- Cover for an oil-filled battery box outside a submersible's hull. The oil is kept at sea pressure, so the lid sees at most 0.2 bar of difference.
- Datum: the middle of the box. Its rim is 620 × 580 mm outside, with corners of 15 mm and a land 22 mm wide, under a flat gasket.
- Rim threads, M6: at x = ±296 and ±98.7 with y = ±282, and at x = ±302 with y = ±94.
- The lid carries a power connector, M30 × 2 with an 11 mm stem, at (−220, 200); a pressure compensator, M16 with a 12 mm stem, at (0, 180); and an M10 oil plug at (−220, −200).
- Sea water outside.
- Nine a year.

Pressure hardly matters here: 0.2 bar over the opening bends a plate of this size and 12.7 mm thickness with about 11 MPa. The threads decide the thickness. The connector's 11 mm stem needs its full length in metal, and 12.7 mm holds it without a welded boss, which could leak.

So the lid is a flat plate, cut to the rim's outline, drilled and tapped. I use 5052 because it resists sea water well and needs no strength beyond this. It is painted.

Twelve 6.6 mm holes match the rim, at most 197 mm apart. The thick plate spreads their force along the gasket. All three fittings screw in from the top, so the oil can be filled and the cable changed with the lid on.

CAD program (build123d, mm):

```python
"""Battery lid. x and y run from the middle of the box, and z from the underside of its base; the lid's underside lies at z = 421.55, on the squeezed gasket."""

import math
from collections import namedtuple
from build123d import *

PORT = 1
STARBOARD = -1
SIDES = (PORT, STARBOARD)
Z = Vector(0, 0, 1)
POWER_PLUG = (30, 40, 40)
BOX = (590, 550, 400)
BOX_BASE = (620, 610, 6.35)
BOX_RIM = (620, 580, 12.7)
BOX_LID = 12.7
Bore = namedtuple("Bore", "at along d depth kind sink", defaults=("plain", 0))  # kind: plain, faced (flat-bottomed), tapped or reamed
PITCH = {3: 0.5, 4: 0.7, 5: 0.8, 6: 1, 8: 1.25, 10: 1.5, 12: 1.75, 16: 2, 18: 1, 30: 2}  # M18 and M30 are fine threads
CLEAR = {3: 3.4, 4: 4.5, 5: 5.5, 6: 6.6, 8: 9, 10: 11, 12: 13.5, 16: 17.5}
POINT = 0.6


def noted(builder, **notes):
    """The finished piece, with the sketches and lists that the workshop needs to make it."""
    piece = builder.part
    piece.notes = notes
    return piece


def facing(at, along):
    """The place whose z axis points along the given way."""
    return Plane(origin=at, z_dir=along).location


def outline(points, plane=Plane.XY):
    """A face through points (u, v); a third number rounds that corner."""
    face = Face(Wire.make_polygon([p[:2] for p in points]))
    for u, v, radius in [p for p in points if len(p) > 2]:
        face = face.fillet_2d(radius, [min(face.vertices(), key=lambda corner: math.dist((corner.X, corner.Y), (u, v)))])
    return plane * (face if face.normal_at().Z > 0 else -face)


def chamfered(points):
    """The points (r, z) of a profile; a third number breaks that corner."""
    result = []
    for before, point, after in zip(points[-1:] + points, points, points[1:] + points[:1]):
        result += [bezier([point, other], point[2] / math.dist(point[:2], other[:2])) for other in (before, after)] if len(point) > 2 else [point]
    return result


def spun(profile, arc=360):
    """The solid of a profile (r, z) turned about z."""
    return Solid.revolve(outline(chamfered(profile), Plane.XZ), arc, Axis.Z)


def drill(bores):
    """Takes the bores out of the piece that is being built. A thread is drawn at its major diameter, and its core hole runs three pitches on."""
    tools = []
    for bore in bores:
        r, depth, lead = bore.d / 2, bore.depth, 1 if bore.sink else 2
        wall = [(bore.sink / 2 + lead, -lead), (r, bore.sink / 2 - r)] if bore.sink else [(r, -lead)]
        if bore.kind == "tapped":
            wall += [(r, depth), (r - PITCH[bore.d] / 2, depth)]
            r, depth = r - PITCH[bore.d] / 2, depth + 3 * PITCH[bore.d]
        tools.append(facing(bore.at, bore.along) * spun([(0, -lead), *wall, (r, depth), (0, depth + POINT * r * (bore.kind != "faced"))]))
    if tools:
        add(tools, mode=Mode.SUBTRACT)


def bezier(points, t):
    while len(points) > 1:
        points = [(a[0] + (b[0] - a[0]) * t, a[1] + (b[1] - a[1]) * t) for a, b in zip(points, points[1:])]
    return points[0]


def steps(first, last, count):
    return [first + (last - first) * k / count for k in range(count + 1)]


def clearance(points, along, size, depth, sunk=False):
    """Clearance holes after ISO 273; countersinks after ISO 10642."""
    return [Bore(Vector(at), along, CLEAR[size], depth + 1, sink=2.24 * size + 0.2 if sunk else 0) for at in points]


def tapped(points, along, size, depth):
    return [Bore(Vector(at), along, size, depth, "tapped") for at in points]


def span(us, vs, radius=0):
    """A rectangle between two values of u and two of v."""
    return outline([(u, v, *[radius] * (radius > 0)) for u, v in zip((*us, *us[::-1]), (vs[0], vs[0], vs[1], vs[1]))])


def plate(blank, t, plane=Plane.XY, bores=()):
    """A piece cut from sheet or plate, and drilled."""
    face = blank.sketch.face() if isinstance(blank, BuildSketch) else blank
    with BuildPart() as part:
        extrude(plane * face, t, dir=plane.z_dir)
        drill(bores)
    return noted(part, blank=face, t=t, plane=plane, bores=list(bores))


def lid_points(z):
    x, y = BOX_RIM[0] / 2 - 8, BOX_RIM[1] / 2 - 8
    return [Vector(u, side * y, z) for u in steps(-x + 6, x - 6, 3) for side in SIDES] + [Vector(way * x, v, z) for v in (-y / 3, y / 3) for way in SIDES]


def rim_z():
    return BOX_BASE[2] + BOX[2] + BOX_RIM[2]


def centred(size, radius, inset=0):
    return span((inset - size[0] / 2, size[0] / 2 - inset), (inset - size[1] / 2, size[1] / 2 - inset), radius)


def battery_port(way):
    """The connector (way 1) and the oil plug (way -1) in the lid."""
    return Vector(-220, way * 200, rim_z() + 2.5 + BOX_LID)


def compensator_point():
    return Vector(0, 180, battery_port(1).Z)


top = battery_port(1).Z
bores = clearance(lid_points(top), -Z, 6, BOX_LID) + tapped([battery_port(1)], -Z, POWER_PLUG[0], BOX_LID + 4) + tapped([compensator_point()], -Z, 16, BOX_LID + 4) + tapped([battery_port(-1)], -Z, 10, BOX_LID + 3)

result = plate(centred(BOX_RIM, 15), BOX_LID, Plane.XY.offset(top - BOX_LID), bores)
```
